Job: carry one half of a pool robot's brush and turn it, at 122 rpm and up to 0.5 N·m, always wet with chlorinated water.

Distances run outward from the robot's middle plane, where the other half's shaft also ends.

- Centre support: plain bore of 6.1 mm at the middle, opening to 6.35 at the hub's end, 12.2 mm out.
- Two brush cores, each to be driven: sockets at 12.9 to 28.5 mm and 118.5 to 134.1 mm.
- Drive gear: socket from 149 mm, closed at 168.2 mm, inside a journal only 12 mm across.

The sockets' shape follows your section; they are moulded plastic with no room for keys. The shaft is pushed in from the side, blind, after the brush is in place. Cores and gear must line up by themselves. We build 60,000 a year.

A hexagon turns both cores and the gear without keys, and drawn bar comes in that section, so only the ends need work. Stainless 316 stands the chlorinated water.

The size is 5/16 inch, 7.938 mm across flats. Its corners measure 9.2 mm, which leaves at most 1.4 mm of plastic over them in the 12 mm journal; a thicker bar would weaken the gear. Torque hardly matters: 0.5 N·m gives about 5 MPa.

The bar is sawn, then faced to 167.8 mm. That leaves 0.2 mm to the middle plane and 0.2 mm to the end of the gear's socket. A spigot of 6 mm is turned over 12.6 mm for the centre support. Its shoulder stands 0.6 mm beyond the support's hub, so the two don't rub while the robot is level. On its side, the play uses that up: 0.4 mm between the shafts and 0.2 mm in the lower gear's socket, besides the gear's own end play. The upper shoulder can then rub on the hub, but only with its shaft's weight, 0.7 N.

Both ends of the hexagon are bevelled at 45° and the spigot has a 0.5 mm chamfer, because the shaft has to find three sockets and a bore unseen.

The part in CadQuery (millimetres):

```python
"""Brush shaft. z runs outward from the spigot's end, which lies 0.2 mm from the robot's middle plane."""

from math import sqrt
import cadquery as cq

SHAFT_HEX, SHAFT_END_X, SHAFT_FROM_X, SHAFT_EDGE, SPIGOT_D, SPIGOT, SPIGOT_EDGE = 7.938, 168, 0.2, 0.3, 6, 12.6, 0.5  # 5/16 inch hexagon bar


def turned(*profile):
    """A solid of revolution about z, from (radius, z) corners."""
    return cq.Workplane("XZ").polyline(profile).close().revolve(360, (0, 0), (0, 1))


def make_brush_shaft():
    length = SHAFT_END_X - SHAFT_FROM_X
    r, land = SPIGOT_D / 2, SHAFT_HEX / 2 - SHAFT_EDGE
    envelope = turned(
        (0, 0),
        (r - SPIGOT_EDGE, 0),
        (r, SPIGOT_EDGE),
        (r, SPIGOT),
        (land, SPIGOT),
        (land + 1.5, SPIGOT + 1.5),
        (land + 1.5, length - 1.5),
        (land, length),
        (0, length),
    )
    return cq.Workplane("XY").polygon(6, 2 * SHAFT_HEX / sqrt(3)).extrude(length).intersect(envelope)


result = make_brush_shaft()
```
